A bridge over a circuit breaker must carry the shaft and slide that work its toggle, and take 11.25 N·m from the handle, or 511 N along the slide, if the toggle jams. Measured from the shaft's axis and the tops of the breaker's two ribs, which are 15 mm wide and run lengthwise 17.5 mm either side, there are M4 threads in the ribs at two opposite corners, 65.5 mm along, terminal screws 70 mm along at 0 and ±35 mm across, a raised cover out to 52.5 mm along, and a toggle tip that rises to 33 mm. The shaft's hub has a 16 mm journal and its lower end hangs 6.5 mm below the bearing plate, two slide guides hang from that plate on 3.9 mm screws at ±46 mm along and ±40 mm across, with one more midway on one side, and the bridge must be adjustable along the toggle's travel; 3,000 a year, indoors.

The frame stands on the breaker itself, so shaft, slide and toggle are set from one body. It is 2.5 mm S235, laser-cut, bent feet first and then legs, and zinc plated.

The plate's underside lies 43.5 mm above the ribs. With the shaft's end 6.5 mm lower, 4 mm remains over the toggle's tip. The legs are 108 mm apart inside and pass the breaker's cover by 1.5 mm at each end.

Below, the legs narrow to four feet 16 mm wide, one on each rib end. Full-width feet would cover the terminal screws. Their 8 x 4.5 mm slots let the frame shift 1.5 mm either way along the toggle's travel before it is tightened.

The bearing is a plain 16.4 mm hole. A jam presses it with 511 N / (16 x 2.5 mm) = 13 MPa on average. Five 4.3 mm holes take the guides' screws, and two windows flank the bearing, their edges clear of the bends. Stiffness of the feet under a jam is to be tested.

The part in CadQuery (millimetres):

```python
"""Drive frame. The shaft's axis is x = y = 0; z = 0 is the plate's underside, 43.5 above the tops of the breaker's ribs."""

import cadquery as cq

POLE_PITCH = 35
FIXING = 131
FRAME_L, FRAME_W, FRAME_H, FRAME_T, FOOT_W = 113, 96, 46, 2.5, 16
GUIDE_X = 46
GUIDE_Y = 40
JOURNAL = 16

leg, foot, end = FRAME_L / 2, FRAME_T - FRAME_H, FIXING / 2 + 8
under = [(end, foot), (leg - FRAME_T, foot), (leg - FRAME_T, 0)]
over = [(leg, FRAME_T), (leg, foot + FRAME_T), (end, foot + FRAME_T)]
outline = under + [(-x, z) for x, z in reversed(under)]
outline += [(-x, z) for x, z in reversed(over)] + over


def at_bend(edge):
    """True for the edges at the folds, not at the tips of the feet."""
    return abs(edge.Center().x) < end - 1


frame = cq.Workplane("XZ").polyline(outline).close().extrude(FRAME_W / 2, both=True)
frame = frame.edges("|Y").edges("not (>Z or <Z)").filter(at_bend).fillet(2)
frame = frame.edges("|Y").edges(">Z or <Z").filter(at_bend).fillet(2 + FRAME_T)

# leaves four feet
low = cq.Workplane("YZ", origin=(0, 0, -FRAME_H))
feet = low.rarray(POLE_PITCH, 1, 2, 1).rect(FOOT_W, 40).extrude(FIXING, both=True)
frame = frame.cut(low.rect(FRAME_W, 40).extrude(FIXING, both=True).cut(feet))
frame = frame.edges("|Z").edges("<X or >X").fillet(2)

window = cq.Workplane(origin=(34.5, 3, 0)).rect(28, 48).extrude(FRAME_T).edges("|Z").fillet(1)
result = (
    frame.cut(window)
    .faces(">Z")
    .workplane(origin=(0, 0, 0))
    .moveTo(-35, -18)
    .threePointArc((-27.5, -19.5), (-20, -18))
    .lineTo(-20, 18)
    .threePointArc((-27.5, 19.5), (-35, 18))
    .close()
    .cutThruAll()
    .pushPoints([(-47, -25)])
    .rect(3, 4)
    .cutThruAll()
    .pushPoints([(0, 0)])
    .hole(JOURNAL + 0.4)
    .pushPoints([(0, -GUIDE_Y)] + [(x, y) for x in (-GUIDE_X, GUIDE_X) for y in (-GUIDE_Y, GUIDE_Y)])
    .hole(4.3)
    .rarray(FIXING + 1, POLE_PITCH, 2, 2)
    .slot2D(8, 4.5)
    .cutThruAll()
)
```
